- Job: hold a silica window in a detector's flow cell so that its distance from the opposite window never changes, however hard the part is tightened.
- Window: a disc 7 x 2, with a 3 mm rod on its inner side.
- Seal: an O-ring 5 x 1 between disc and cell, to be squeezed to 0.8.
- Cell: a 9 mm bore, 7.8 deep, ending on a flat steel web with a 5 mm opening. The first 5.5 from the outside are threaded M10 x 1. Nothing may stand out of the bore.
- Light should pass through the rod only, not through the rim of the disc.
- Liquid at 5 bar pushes the window outward with about 19 N.
- It is fitted from outside with a simple tool.
- 1200 a year, in solvent vapour.

If the window itself took the clamping force, torque and creep would shift it. So the retainer seats on the cell's web, steel on steel, and the O-ring only pushes the window back onto a floor.

That fixes the recess: 0.8 for the squeezed ring plus 2 for the disc is 2.8 deep, 7.1 across. The nose round it is 8.6, free in the 9 mm bore, with a 0.75 wall. Behind it comes the M10 x 1 thread, and the whole is 7.8 long, flush with the cell.

The floor is 1 thick with a 2 mm hole, smaller than the 3 mm rod, so light can't pass beside the rod, through the disc's rim and a thicker layer of liquid. A 5 mm bore leads on outward. A slot 1.5 wide and deep takes the driver. All but the slot is round: turned in 316 and passivated.

The model, in FreeCAD:

```python
"""Window retainer. Its nose seats on the cell's web, steel on steel, and the O-ring holds the window back on its floor: no torque or creep changes the light path."""

import FreeCAD as App
import Part
from FreeCAD import Vector

CELL = (18, 40, 16)
WINDOW_D = 7
WINDOW_T = 2
CELL_WEB = 2.4
APERTURE = 5
CELL_RING_GAP = 0.8
RETAINER_D = 10
RETAINER_NOSE, RETAINER_STOP, RETAINER_FLOOR, RETAINER_SLOT = 8.6, 2, 1, 1.5
RETAINER_L, RETAINER_RECESS = (CELL[0] - CELL_WEB) / 2, CELL_RING_GAP + WINDOW_T

bore = RETAINER_RECESS + RETAINER_FLOOR
shoulder = RETAINER_RECESS + 0.7

nose = Part.makeCylinder(RETAINER_NOSE / 2, RETAINER_RECESS)
cone = Part.makeCone(RETAINER_NOSE / 2, RETAINER_D / 2, shoulder - RETAINER_RECESS, Vector(0, 0, RETAINER_RECESS))
body = Part.makeCylinder(RETAINER_D / 2, RETAINER_L - shoulder, Vector(0, 0, shoulder))
retainer = nose.fuse(cone).fuse(body).removeSplitter()

for d, z0, z1 in ((WINDOW_D + 0.1, 0, RETAINER_RECESS), (RETAINER_STOP, 0, bore), (APERTURE, bore, RETAINER_L)):
    retainer = retainer.cut(Part.makeCylinder(d / 2, z1 - z0, Vector(0, 0, z0)))

slot = Part.makeBox(2 * RETAINER_D, RETAINER_SLOT, RETAINER_SLOT, Vector(-RETAINER_D, -RETAINER_SLOT / 2, RETAINER_L - RETAINER_SLOT))
retainer = retainer.cut(slot).removeSplitter()

result = retainer
Part.show(result)
```
